- Goes round the filler tube of a bench chiller. It insulates the tube and keeps spilt liquid away from the electrics inside the case.
- Datum: the tube's axis, and the top of the tank lid's insulation, on which the part stands.
- The tube is 45 mm outside and ends 101.3 mm up.
- The underside of the case's roof is 102.5 mm up and has a 44 mm hole on the axis. The roof is lowered on last and lifted off for service, so the joint must close by itself.
- A pump plate lifts out past the part; its edge comes within 29 mm of the axis.
- The tube may be as cold as -10 °C in a damp room at 22 °C. Spills are water or glycol.
- One per chiller, 2,000 a year.

Between the tube's end and the roof there is a gap of 1.2 mm, and a spill at the filler would run through it into the case. A soft sleeve can bridge that gap and insulate the tube at once.

I cut it square from extruded foam tube, which needs no mould. The 45 mm bore fits the tube. The length is 105.5 mm, 3 mm more than the space under the roof, so that the roof presses on its end each time the cover goes on. A sleeve cut to the exact space would touch without pressing, and any error would open the joint. Even 1 mm more than the space is too little: the foam can easily be cut 1 mm short, and case and tank can add another 1 mm, which would leave the joint 1 mm open. With 3 mm, 1 mm of press is left even then.

The wall is 5 mm thick. Its end face runs from 45 to 55 mm across and so lies wholly outside the roof's 44 mm hole. The outside stays 1.5 mm clear of the pump plate, which can lift out without dragging on the foam.

CAD program (CadQuery, mm):

```python
"""Filler sleeve."""

import cadquery as cq

HEIGHT = 385
SHEET = 1.5
FILLER_D = 45
TANK_TOP = 268
RIM_T = 4
LID_T = 2
GASKET_SET = 2
LID = TANK_TOP + RIM_T + GASKET_SET
LID_TOP = LID + LID_T
LID_FOAM = 5
FOAM_TOP = LID_TOP + LID_FOAM


def make_tube(length, d, wall):
    return cq.Workplane("XY").circle(d / 2).circle(d / 2 - wall).extrude(length)


FILLER_SLEEVE = (HEIGHT - SHEET + 3 - FOAM_TOP, FILLER_D + 2 * LID_FOAM, LID_FOAM)  # as cut, 3 mm over the space: the roof presses on it, so that spills stay outside

result = make_tube(*FILLER_SLEEVE)
```
